Left and right of a cart's windscreen, a post leaning back 25 degrees carries the roof's front; it stands on a level foot plate 618 mm above the road and ends level at 1,602 mm. Measured up its centre line from the foot, a mirror's screws sit on the outer side face at 243 and 303 mm, a camera housing's at 440 and 493 mm with its cable at 515 mm, all for 4.8 mm tapping screws, and a roof cable with 20 mm grommets enters the rear face at 48 mm and leaves it at 1,033 mm. The roof pushes each top with up to 150 N fore and aft, outdoors, and 120 posts are needed a year.

The post has to be a hollow section, because the roof cable climbs inside it out of the rain. I choose 50 x 40 x 2 box tube in mild steel, with the 50 mm side fore and aft, where the roof pushes. At the foot, 150 N x 984 mm = 148 N m gives about 31 MPa. The lower cable hole takes 20 mm out of the rear face, which bending loads most: there, 150 N x 940 mm = 141 N m on a section modulus of 3,260 mm³ gives about 43 MPa, less than a fifth of the steel's yield of 235 MPa.

Both ends are sawn at 25 degrees, so the foot sits flat on its plate and the top ends level. The length along the lean is 984 / cos 25° = 1,086 mm.

Screw holes are 3.8 mm pilots for the tapping screws. They and the 10 mm camera cable hole are drilled on both side faces, so one drilled tube serves left and right. The two 20 mm cable holes are in the rear face, away from driving rain. The corners have the 4 mm radius of stock tube, which is smooth to hold as people step in; 8 mm would take a special rolling, and 130 m a year don't pay for one. It is powder coated after welding.

The foot plate closes the post's lower end, and water gets in through the open holes on the unused side. Without a drain it would stand about 25 mm deep, up to the lower cable hole, and rust the bare inside. So the lower end has a half-round notch, 10 mm wide and 5 mm high, in the middle of both side faces, where bending loads the tube least. The foot's weld must stop on either side of each notch and leave it open. The post then drains right down to the plate; a 6 mm hole clear of the weld, 8 mm above the foot, would keep 5 mm of water in.

The model, in CadQuery:

```python
"""Front pillar."""

from math import cos, radians, tan
import cadquery as cq

TOWER_TOP = 610
SCREEN_Z, RAKE = 680, 25
PILLAR = (50, 40, 2)
PILLAR_TOP = 1602
FOOT_T = 8

# distances up the screen
PILLAR_FOOT = (TOWER_TOP + FOOT_T - SCREEN_Z) / cos(radians(RAKE))
MIRROR_SCREWS, HOUSING_SCREWS = (175, 235), (372, 425)
PILLAR_WAYS = (-20, 965)
HARNESS_HOLES = [(0, v - PILLAR_FOOT) for v in PILLAR_WAYS]
CAMERA_HOLES = [(0, 447 - PILLAR_FOOT)]


def tube(section, length, rake):
    """Box tube along z, with both ends mitred to fall toward +x."""
    w, h, wall = section
    base = cq.Workplane("XY").workplane(offset=-100)
    outer = base.rect(w, h).extrude(length + 200).edges("|Z").fillet(2 * wall)
    bore = base.rect(w - 2 * wall, h - 2 * wall).extrude(length + 200).edges("|Z").fillet(wall)
    drop = w * tan(radians(rake))
    mitred = (
        cq.Workplane("XZ")
        .polyline([(-w, drop), (w, -drop), (w, length - drop), (-w, length + drop)])
        .close()
        .extrude(h, both=True)
    )
    return outer.cut(bore).intersect(mitred)


def cross_holes(points, d):
    """Cutters through both side walls."""
    return cq.Workplane("XZ").pushPoints(points).circle(d / 2).extrude(PILLAR[1], both=True)


def make_front_pillar():
    length = (PILLAR_TOP - TOWER_TOP - FOOT_T) / cos(radians(RAKE))
    screws = [(0, v - PILLAR_FOOT) for v in MIRROR_SCREWS + HOUSING_SCREWS]
    harness = (
        cq.Workplane("YZ", origin=(-PILLAR[0] / 2, 0, 0))
        .pushPoints(HARNESS_HOLES)
        .circle(20 / 2)
        .extrude(4)
    )
    return (
        tube(PILLAR, length, RAKE)
        .cut(cross_holes(screws, 3.8))
        .cut(cross_holes(CAMERA_HOLES, 10))
        .cut(harness)
        .cut(cross_holes([(0, 0)], 10))  # drain notches, which the foot's weld leaves open
    )


result = make_front_pillar()
```
